- Covers a spinning encoder magnet at the back of a small motor on a robot arm that visitors touch.
- Datum: the magnet's axis, at the face of the encoder's circuit board.
- Magnet: 8 mm across, standing 3 mm above the board.
- Board: 12 mm wide, 6 mm to each side of the axis. Across that, it ends 5 mm from the axis on one side.
- On the other side a lead socket begins 6 mm from the axis and must stay free.
- Load: a finger's touch. The cap must never rub on the magnet.
- Indoors, dusty; it isn't taken off in service.
- Needed: 12 a year, six for each arm.

Only 2 mm lies between the magnet's rim and the lead socket, and clearance, wall and a gap must share it. The cap has 0.4 mm of air all round the magnet and a 0.8 mm wall, so it is 10.4 mm across. That leaves 0.8 mm to the socket. On the opposite side the rim overhangs the board by 0.2 mm, which does no harm.

Above the magnet the same 0.4 mm of air and a 0.8 mm top make it 4.2 mm high. The outer edge of the top is chamfered by 0.3 mm, since fingers meet it.

The cap is a plain cup, glued to the board by its rim; screws would find no room. Resin prints such thin walls cleanly, mouth up and without support inside.

The model, in build123d:

```python
"""Magnet cap, drawn mouth up: its rim lies on the board's face at z = 0, and the magnet stands toward -z."""

import functools
from build123d import *

MAGNET_D = 8
MAGNET_H = 3
CAP_WALL, CAP_PLAY = 0.8, 0.4  # over the spinning magnet
LEAD_IN = 0.3
DOWN = (Align.CENTER, Align.CENTER, Align.MAX)


@functools.cache
def make_magnet_cap():
    with BuildPart() as cap:
        Cylinder(MAGNET_D / 2 + CAP_PLAY + CAP_WALL, MAGNET_H + CAP_PLAY + CAP_WALL, align=DOWN)
        chamfer(cap.edges().group_by(Axis.Z)[0], LEAD_IN)
        Cylinder(MAGNET_D / 2 + CAP_PLAY, MAGNET_H + CAP_PLAY, align=DOWN, mode=Mode.SUBTRACT)
    return cap.part


result = make_magnet_cap()
```
